Design the connector between a gripper's vacuum holder and a replaceable suction cup. The datum is its shoulder, which bears on the cup's washer.

Above the datum:
- the holder's male G1/4 thread (ISO 228), up to 10 mm long, with a flat sealing ring under its shoulder
- holder's shoulder at most 27 mm up
- grip for an ordinary spanner

Below the datum:
- washer 2 mm thick, bore 10.5 mm, with its upper edges rounded 0.5 mm
- plate 10 mm thick, threaded M10 × 1.25, countersunk to 11.6 mm at both ends; nothing may stand out beneath it
- low-strength anaerobic sealant fills the plate's thread and keeps air from leaking in past the washer

It carries air at 8 l/min from a 6 mm bore hose. Loads are 125 N of pull, 62.5 N sideways at 13 mm below the datum, 4 N m to tighten and 7 N m to undo. It may weigh 15 g. Oil mist, 0 to 60 °C; 20,000 a year.

The weight limit settles the metal: about 3.5 cm³ is 9.5 g in 6061-T6 aluminium and 27 g in steel. Drawn hexagon bar, 17 mm across flats, brings its own spanner grip, so the piece is sawn and turned, in two chuckings.

The port has 11 mm of full thread for the 10 mm male end, then 2 mm for the tap's taper, in a hole 17 mm deep. The hexagon is 21 mm tall. Its end chamfer starts at 16.6 mm, inside the flats, so the sealing ring gets an unbroken face.

The stud is 12 mm long and ends flush with the plate. Its first 1.9 mm is plain and centres the washer with 0.25 mm a side. A 0.4 mm radius relieves the shoulder corner and clears the washer's rounded edge.

The air bore is 5.5 mm, near the hose's size. At the thread root, 62 MPa of preload with 7 N m of undoing gives about 140 MPa, under 60 percent of yield.

CAD program (FreeCAD, mm):

```python
"""Fitting. The origin is the middle of the shoulder that bears on the washer."""

import FreeCAD as App
import Part
from FreeCAD import Vector
import math

PLATE_H = 10  # engages one diameter, countersinks included
WASHER_T = 2
HEX_AF = 17  # a common spanner size
HEX_CORNER_D = 19.2  # the bar's corners are blunt
HEX_H = 21
HEX_FACE_D = 16.6
HEX_CHAMFER = 30
PORT_D = 13.157
PORT_DRILL = 11.8
PORT_SINK_D = 14
PORT_THREAD, TAP_LEAD = 11, 2  # full thread, and the tap's taper below it
PORT_DEPTH = 17
DRILL_POINT = 118  # floor of the port
STUD_D = 10
SHANK_R = 0.4  # under the shoulder
STUD_TIP_D = 8.4
AIR_D, AIR_SINK_D = 5.5, 6
STUD_L = WASHER_T + PLATE_H
PORT_TAPPED = PORT_THREAD + TAP_LEAD
STUD_LEAD = (STUD_D - STUD_TIP_D) / 2


def at(radius, z):
    """A point of the half section, which runs through the middle of a flat."""
    return Vector(0, radius, z)


drop = (HEX_CORNER_D - HEX_FACE_D) / 2 * math.tan(math.radians(HEX_CHAMFER))
floor_z = HEX_H - PORT_DEPTH
point = (PORT_DRILL - AIR_D) / 2 / math.tan(math.radians(DRILL_POINT / 2))
air_sink = (AIR_SINK_D - AIR_D) / 2
port_sink = (PORT_SINK_D - PORT_D) / 2  # 90 degree countersink

hex_r = HEX_AF / 2 / math.cos(math.radians(30))
corners = [Vector(hex_r * math.cos(math.radians(60 * i)), hex_r * math.sin(math.radians(60 * i)), -STUD_L)
           for i in range(6)]
bar = Part.Face(Part.makePolygon(corners + corners[:1])).extrude(Vector(0, 0, STUD_L + HEX_H))

stud = Part.makePolygon([
    at(AIR_D / 2, air_sink - STUD_L), at(AIR_SINK_D / 2, -STUD_L),
    at(STUD_TIP_D / 2, -STUD_L), at(STUD_D / 2, STUD_LEAD - STUD_L), at(STUD_D / 2, -SHANK_R)])
mid = SHANK_R * (1 - math.sqrt(0.5))
shank = Part.Arc(at(STUD_D / 2, -SHANK_R), at(STUD_D / 2 + mid, -mid), at(STUD_D / 2 + SHANK_R, 0)).toShape()
head = Part.makePolygon([
    at(STUD_D / 2 + SHANK_R, 0),
    at(HEX_FACE_D / 2, 0), at(HEX_CORNER_D / 2, drop), at(HEX_CORNER_D / 2, HEX_H - drop), at(HEX_FACE_D / 2, HEX_H),  # hexagon
    at(PORT_SINK_D / 2, HEX_H), at(PORT_D / 2, HEX_H - port_sink), at(PORT_D / 2, HEX_H - PORT_TAPPED),  # thread
    at(PORT_DRILL / 2, HEX_H - PORT_TAPPED), at(PORT_DRILL / 2, floor_z), at(AIR_D / 2, floor_z - point),  # port
    at(AIR_D / 2, air_sink - STUD_L)])
section = Part.Face(Part.Wire(stud.Edges + [shank] + head.Edges))
turned = section.revolve(Vector(0, 0, 0), Vector(0, 0, 1), 360)

result = bar.common(turned)
Part.show(result)
```
